- Stiffens a flat steel motor plate, 5 mm thick and about 44 mm wide at this place, against belt pull.
- Load: 160 N, acting 17 mm in front of the plate's face, bends the plate between two pulleys 111.8 mm apart.
- Datum: the first pulley's axis, on the line between the two, at the plate's face.
- The plate has a slot 16.3 × 4.3 mm, centred at 50 mm and lengthwise on the line. On the far face the bend of a welded angle lies over the slot's outer end, so nothing may stand out there.
- Room: a lock nut ends at 13 mm and the motor's bolt washers begin at 87. A plate screw's washer, 12 mm across, lies on the face at 25 mm, its centre 11.6 mm to one side of the line. Pulley flanges, 20 mm in radius and moving 2 mm, start 8.5 mm above the face. The belt's two spans run 17 mm to either side of the line, their near edges 12 mm above the face.
- It is joined for good before plating. 300 a year.

Height stiffens a plate far more than thickness does, and the free strip between the pulleys offers 12 mm of it before the rib would stand up between the belt's two spans. The rib is 9 mm high, 3 mm short of the belt's edge.

At 4 mm thick it raises the section's second moment from about 460 to 2,220 mm⁴, some 4.8 times the bare plate's. More plate would do the same only at much more weight.

It is 54 mm long, from 23 to 77 mm. Only the middle 32 mm have full height; the ends slope down to 1 mm. That keeps the top well clear of the pulley flanges and lets the stiffness fade out gradually.

A tenon of 16 × 4.5 mm places the rib in the slot without a jig, and ends 0.5 mm inside the plate's far face. Mild steel S235 is laser-cut and TIG-welded with fillets, whose legs are 3 mm at most beside the plate screw's washer, 3.6 mm from the rib, then zinc-plated with the plate.

CAD program (CadQuery, mm):

```python
"""Rib. x runs along the line between the pulleys, from the rib's middle, 50 mm from the first pulley's axis.
The plate's face is y = 0, with the height along +y; the line lies at z = 2, half the thickness."""

import cadquery as cq

GUSSET_T = 4
RIB_L = 54
RIB_TOP_L = 32
RIB_H = 9
RIB_TENON_L, RIB_TENON_H = 16, 4.5
RIB_OUTLINE = [(RIB_TENON_L / 2, -RIB_TENON_H), (RIB_TENON_L / 2, 0), (RIB_L / 2, 0), (RIB_L / 2, 1), (RIB_TOP_L / 2, RIB_H)]
RIB_OUTLINE += [(-x, y) for x, y in reversed(RIB_OUTLINE)]

rib = cq.Workplane("XY").polyline(RIB_OUTLINE).close().extrude(GUSSET_T)

result = rib
```
